Twenty trays a year are needed to hold a 0.3 kg laser scanner at the front of an indoor rover. Take the centre of the scanner's underside as datum, x forward. The scanner is 62 mm square, with four M3 threads on a 40 mm square below. Its optical window starts 35 mm up, and nothing may rise into it. The tray hangs on two upright ears whose outer faces are at y = ±43. They run from x = −57 to +4 and from 3 to 27 mm height, and have M4 threads, driven from outside, at x = −23 and −3, 14 mm up. A post stands behind x = −57. Two 4.5 mm leads leave the scanner's back and must go down at about x = −44, y = ±8.

A flat floor for the scanner and two upright sides for the ears make a channel: 2 mm 5052-H32, laser-cut, with two bends. It is 90 mm wide outside, so the sides embrace the ears, and 88 mm long, from 1 mm ahead of the post to 1 mm past the scanner.

The load is only 3 N, but a scanner has to stay level. The sides are therefore 29 mm high along the ears and stiffen the floor. Their tops end 27 mm above the scanner's underside, 8 mm below its window. Ahead of the ears they slope down to 10 mm (`SHELF_TIP_H`). A 5 mm tip would be too low to bend cleanly: the 12 mm die that gives a 2 mm radius needs a flange of about 8.5 mm, so the last 4 mm of each bend would slip into the die and come out uneven.

Four 3.4 mm holes take the scanner's screws from below, and two 4.5 mm holes in each side take the ear screws. Behind the scanner, a 14 × 40 mm slot lets both leads drop straight through.

The part in CadQuery (millimetres):

```python
"""Scanner tray. The origin lies under the scanner's middle, on the tray's underside: 2 mm below the brief's datum."""

import cadquery as cq

SHEET = 2
BEND_R = 2
CLEAR = {2.5: 2.9, 3: 3.4, 4: 4.5, 5: 5.5}
LOWER_W, LOWER_Z, LOWER_EAR_X = 86, (134, 158), 105
SHELF_X, SHELF_Z, SHELF_TIP_H = (45, 133), 129, 10  # a 12 mm die needs a flange of about 8.5
SHELF_SCREW_X, SHELF_SCREW_Z = (78, 98), 145
SHELF_WINDOW_X, SHELF_WINDOW = 57, (14, 40)  # for the scanner's leads
SCANNER_X = 101
SCANNER_HOLES = 40

(rear, front), w, h = (x - SCANNER_X for x in SHELF_X), LOWER_W / 2 + SHEET, LOWER_Z[1] - SHELF_Z

inside = (
    cq.Workplane("XY", origin=(rear, 0, SHEET))
    .box(front - rear, 2 * (w - SHEET), h - SHEET, centered=(False, True, False))
    .edges("|X").edges("<Z").fillet(BEND_R)
)
tray = (
    cq.Workplane("XY", origin=(rear, 0, 0))
    .box(front - rear, 2 * w, h, centered=(False, True, False))
    .edges("|X").edges("<Z").fillet(BEND_R + SHEET)
    .cut(inside)
)

side = (
    cq.Workplane("XZ")
    .polyline([(rear, 0), (front, 0), (front, SHELF_TIP_H), (LOWER_EAR_X - SCANNER_X, h), (rear, h)])
    .close()
    .extrude(w, both=True)
    .edges("|Y").edges(">Z").fillet(SHEET)
)
screws = (
    cq.Workplane("XZ")
    .pushPoints([(x - SCANNER_X, SHELF_SCREW_Z - SHELF_Z) for x in SHELF_SCREW_X])
    .circle(CLEAR[4] / 2)
    .extrude(w, both=True)
)
tray = tray.intersect(side).cut(screws)

scanner_holes = (
    cq.Workplane("XY")
    .rarray(SCANNER_HOLES, SCANNER_HOLES, 2, 2)
    .circle(CLEAR[3] / 2)
    .extrude(SHEET)
)
window = (
    cq.Workplane("XY")
    .center(SHELF_WINDOW_X - SCANNER_X, 0)
    .slot2D(SHELF_WINDOW[1], SHELF_WINDOW[0], 90)
    .extrude(SHEET)
)

result = tray.cut(scanner_holes).cut(window)
```
